Lower face of a toy robot, in beige against a black helmet. It also hides the microphone that listens for claps.

In mm, with x from the middle, y forward from the head's middle plane and z above the floor:
- It fills a window 78 wide at the top and 68 near the bottom, from z 188 to 228, in a wall 2.2 thick.
- In the middle, the helmet's skin there stands at about y 60 at the top of the window, 57 halfway and 46 at the bottom. At the window's sides it lies about 10 further back.
- The plate goes in from inside, and a child mustn't be able to push it in or pull it out.
- Behind it, a light carrier offers two fixing points at x ±16, z 214, on the plane y 43. Each is the floor of a round cup, 5.2 wide and 1.2 deep, that opens forward.
- The microphone comes in a soft sleeve, 8 across and 3.8 long, with its front at y 46.2, z 199.5.
- The way in for sound should be barely visible.
- 100,000 a year.

A separate beige ABS moulding gives a clean colour edge without masking. It lies 0.7 mm below the helmet's skin, so the edge of the window protects it. A flange 1.2 mm thick laps 1.6 mm behind that edge and stops the plate from being pulled out.

Two bosses reach back to y 43 and take 2.3 mm screws through the light carrier, which keeps the plate from being pushed in.

A round pocket of 7.8 mm grips the 8 mm sleeve, so the microphone needs no clip. In front of the sleeve lies a round room 6.4 mm wide, and in the plate itself a cone narrows from about 3 mm to a 2 mm hole in the face. The hole is small enough to pass for a detail, and the cone keeps the narrow part short.

The plate is injection moulded, parted on the curve of its flange. Pocket and bosses point straight back, so the mould opens without slides.

The part in build123d (millimetres):

```python
"""Face plate. Its front faces -y here, so a place 43 forward of the head's middle plane is y -43.

The parting plane named below is that middle plane, y 0, where the helmet's halves meet; it isn't the plate's own parting.
"""

import math
from bisect import bisect
from functools import cache
from itertools import accumulate, pairwise
from build123d import *

DRAFT, RIB_DRAFT = 1.5, 0.6
PLAY = 0.15
SMALL = 2.3
PILOT = 0.8  # of the screw's diameter
HELMET_HALF = [(12, 169, 300, 60, 2.4), (24, 172, 297, 57.5, 2.4), (35, 176.5, 292.5, 53, 2.4), (44, 184, 287, 47, 2.3), (51, 196, 280, 39.5, 2.2), (56, 208, 273, 31.5, 2.1), (60, 217.5, 266.5, 24.5, 2.0)]
HELMET_ROWS = (*((-x, *rest) for x, *rest in HELMET_HALF[::-1]), *HELMET_HALF)
FACE_WINDOW = [(0, 225.8, 400), (39, 227.7, 1), (37.6, 207, 60), (34.2, 191.5, 12), (0, 188, 130)]
PINHOLE_Z, PINHOLE_D = 199.5, 2.0
GLAZING_LAP = 1.6  # flange behind each window
FACE_AT = (0.7, 2.3, 3.5)
FACE_SCREWS = [(16, 214), (-16, 214)]
FACE_SEAT = -43
SLEEVE_D = 8.0
SLEEVE_H = 3.8
SLEEVE_Y = -46.2
LEAN = math.tan(math.radians(DRAFT))
SKETCH = {"x": Plane.YZ, "y": Plane.XZ, "z": Plane.XY}  # outlines are (y, z), (x, z) and (x, y)


def level(axis, at):
    return SKETCH[axis].offset(-at if axis == "y" else at)


def both(half):
    """A symmetric outline from its right half."""
    return [*half, *((-c[0], *c[1:]) for c in half[::-1] if c[0])]


def rect(u0, u1, v0, v1, r=0):
    return [(u, v, r) if r else (u, v) for u, v in ((u0, v0), (u1, v0), (u1, v1), (u0, v1))]


def edges_of(corners, grow, closed=True):
    """The lines and arcs of an outline through corners (u, v) or (u, v, radius), moved outward by grow."""
    spots = [Vector(c[0], c[1]) for c in corners]
    turn = math.copysign(1, sum(a.cross(b).Z for a, b in pairwise(spots + spots[:1])))
    bends = []
    for before, spot, after, corner in zip(spots[-1:] + spots, spots, spots[1:] + spots[:1], corners):
        come, go = (spot - before).normalized(), (after - spot).normalized()
        half = math.atan2(come.cross(go).Z, come.dot(go)) * turn / 2
        out = (come + go if abs(half) < 1.57 else go).normalized().cross(Vector(0, 0, turn))
        spot, sign = spot + out * (grow / math.cos(half)), math.copysign(1, half)
        r = max(corner[2] + sign * grow, 0.2) if len(corner) > 2 else 0
        reach = r * abs(math.tan(half))
        bends.append((spot - come * reach, spot - out * (sign * r * (1 / math.cos(half) - 1)), spot + go * reach))
    edges = []
    for bend, following in pairwise(bends + bends[:1] * closed):
        if (bend[0] - bend[2]).length > 1e-6:
            edges.append(Edge.make_three_point_arc(*bend))
        edges.append(Edge.make_line(bend[2], following[0]))
    return edges


def outline(corners, grow=0.0):
    return Wire(edges_of(corners, grow))


def prism(corners, axis, start, end, draft=0.0, grow=0.0):
    """An outline drawn along an axis; it has its size at start and narrows by the draft toward end."""
    if not draft:
        return Solid.extrude(level(axis, start) * Face(outline(corners, grow)), level(axis, end).origin - level(axis, start).origin)
    shrink = abs(end - start) * math.tan(math.radians(draft))
    return Solid.make_loft([level(axis, start) * outline(corners, grow), level(axis, end) * outline(corners, grow - shrink)], ruled=True)


def turned(profile, axis="z", at=(0, 0)):
    """A body of revolution from corners (radius, place along the axis[, fillet])."""
    along, origin = Vector(*(float(axis == a) for a in "xyz")), SKETCH[axis].from_local_coords(at)
    across = Vector(0.6, 0, 0.8) if axis == "y" else Vector(0, 0, 1) if axis == "x" else Vector(1, 0, 0)
    return Solid.revolve(Plane(origin, across, across.cross(along)) * Face(outline(profile)), 360, Axis(origin, along))


def half_space(side, axis="y", start=0):
    return prism(rect(-400, 400, -400, 400), axis, start, side * 400)


def joined(first, *others):
    return first.fuse(*others) if others else first


def common(shape, other):
    return Compound(shape.intersect(other).solids())


def section(at, low, high, depth, full_low, full_high, tilt):
    """Half a section of a skin: an arch from low to high that leans in from the parting plane."""
    mid, half, fine = (low + high) / 2, (high - low) / 2, []
    for k in range(201):
        c, s, full = math.cos(k * math.pi / 200), math.sin(k * math.pi / 200), full_high if k < 100 else full_low
        r = (abs(c) ** full + abs(s) ** full) ** (-1 / full)
        fine.append((mid + (half - LEAN * depth * r * s) * r * c, depth * r * s * (0 < k < 200)))
    run = [0, *accumulate(math.dist(a, b) for a, b in pairwise(fine))]
    points = [between(run, fine, run[-1] * k / 12) for k in range(13)]
    ways = [Vector(tilt * way, -LEAN, way).normalized() * (run[-1] / 12) for way in (1, -1)]
    return Edge.make_spline([(at + tilt * h, u, h) for u, h in points], ways, parameters=list(range(13)), scale=False)


def between(places, values, place):
    k = min(max(bisect(places, place), 1), len(places) - 1)
    t = (place - places[k - 1]) / (places[k] - places[k - 1])
    return [a + (b - a) * t for a, b in zip(values[k - 1], values[k])]


@cache
def flowing(rows, grow):
    """Close rows on the smooth curves that the given rows guide, moved outward by grow."""
    rows = [(*r, r[-1])[:6] for r in rows]
    for _ in range(4):
        rows = [rows[0], *(between((0, 1), pair, t) for pair in pairwise(rows) for t in (0.25, 0.75)), rows[-1]]
    places, guides = [r[0] for r in rows], []
    for column, out in ((1, -1), (2, 1), (3, 1)):
        slopes = [math.atan2(b[column] - a[column], b[0] - a[0]) for a, b in zip(rows[:1] + rows, rows[1:] + rows[-1:])]
        moved = [(r[0] - out * grow * math.sin(s), r[column] + out * grow * math.cos(s)) for r, s in zip(rows, slopes)]
        moved = [m for k, m in enumerate(moved) if all(m[0] > earlier[0] for earlier in moved[:k])]
        guides.append(([m[0] for m in moved], moved))
    steps = [places[0] - grow + (places[-1] - places[0] + 2 * grow) * k / 200 for k in range(201)]
    return [(s, *(between(*g, s)[1] for g in guides), *between(places, rows, min(max(s, places[0]), places[-1]))[4:]) for s in steps]


def half_body(arches, along, pull, side, ruled=False):
    """The solid under a loft of arches, laid along an axis and standing on the parting plane."""
    shell = Shell.make_loft([Wire([a]) for a in arches], ruled)
    rims = [e for e in shell.edges() if abs((e @ 0.5).Z) < 1e-4]
    across = sorted((e for e in shell.edges() if abs((e @ 0.5).Z) > 1e-4), key=lambda e: (e @ 0).X)
    ends = [(e, Edge.make_line(e @ 0, e @ 1)) for e in (across[0], across[-1])]
    solid = Solid(Shell([*shell.faces(), *(Face(Wire(end)) for end in ends), Face(Wire(rims + [chord for _, chord in ends]))]))
    x_dir, z_dir = (Vector(*(float(name == a) for a in "xyz")) for name in (along, pull))
    way = 1 if sum(z_dir.cross(x_dir)) > 0 else -1
    solid = Plane((0, 0, 0), x_dir, z_dir * way) * solid
    return solid if way == side else solid.mirror(SKETCH[pull])


@cache
def skin(rows, along, pull, side, grow=0.0):
    """One half of a sculpted body, lofted through its rows; grow moves its skin outward."""
    fine, count = flowing(rows, grow), min(2 * len(rows) + 5, 23)
    run = [0, *accumulate(math.hypot(b[0] - a[0], max(abs(b[c] - a[c]) for c in (1, 2, 3))) for a, b in pairwise(fine))]
    return half_body([section(*between(run, fine, run[-1] * k / (count - 1)), 0.6 * LEAN * (1 - 2 * k / (count - 1))) for k in range(count)], along, pull, side)


def boss_d(screw):
    return screw + 2.7


def boss(axis, at, seat, root, screw):
    """A screw boss from its seat back to its root, cored to the pilot size, with a lead-in."""
    way, r, pilot = math.copysign(1, root - seat), boss_d(screw) / 2, PILOT * screw / 2 + 0.02
    lean = abs(root - seat) * math.tan(math.radians(RIB_DRAFT))
    return turned([(pilot + 0.3, seat), (r - 0.3, seat), (r, seat + way * 0.3), (r + lean, root), (pilot - lean, root), (pilot, seat + way * 0.3)], axis, at)


def inside(clip, side, shapes, axis="y"):
    """Bosses and ribs, trimmed where they run into the wall; past the parting plane they stand free."""
    return common(joined(*shapes), clip.fuse(half_space(-side, axis)))


def helmet_skin(side, grow=0.0):
    return skin(HELMET_ROWS, "x", "y", side, grow)


def glazing(window, depths):
    """A pane that fills a window of the helmet and laps behind its edge."""
    front, flange, back = depths
    pane = common(helmet_skin(-1, -front), prism(both(window), "y", -25, -70, 0, -PLAY - 0.15))
    lap = common(helmet_skin(-1, -flange), prism(both(window), "y", -20, -70, 0, GLAZING_LAP))
    return pane.fuse(lap).cut(helmet_skin(-1, -back))


r, mouth = SLEEVE_D / 2 - 0.1, SLEEVE_Y + SLEEVE_H
pocket = turned([(r + 0.3, mouth), (r + 1.3, mouth), (r + 1.8, -60), (r - 1, -60), (r - 0.7, SLEEVE_Y), (r - 0.04, SLEEVE_Y), (r + 0.02, mouth - 0.4)], "y", (0, PINHOLE_Z))
with BuildPart() as plate:
    add(glazing(FACE_WINDOW, FACE_AT))
    add(inside(helmet_skin(-1, -FACE_AT[1]), -1, [pocket, *(boss("y", at, FACE_SEAT, -62, SMALL) for at in FACE_SCREWS)]))
    add(turned([(0, SLEEVE_Y), (r - 1.4, SLEEVE_Y), (PINHOLE_D / 2, SLEEVE_Y - 4.8), (PINHOLE_D / 2, -62), (0, -62)], "y", (0, PINHOLE_Z)), mode=Mode.SUBTRACT)

result = plate.part
```
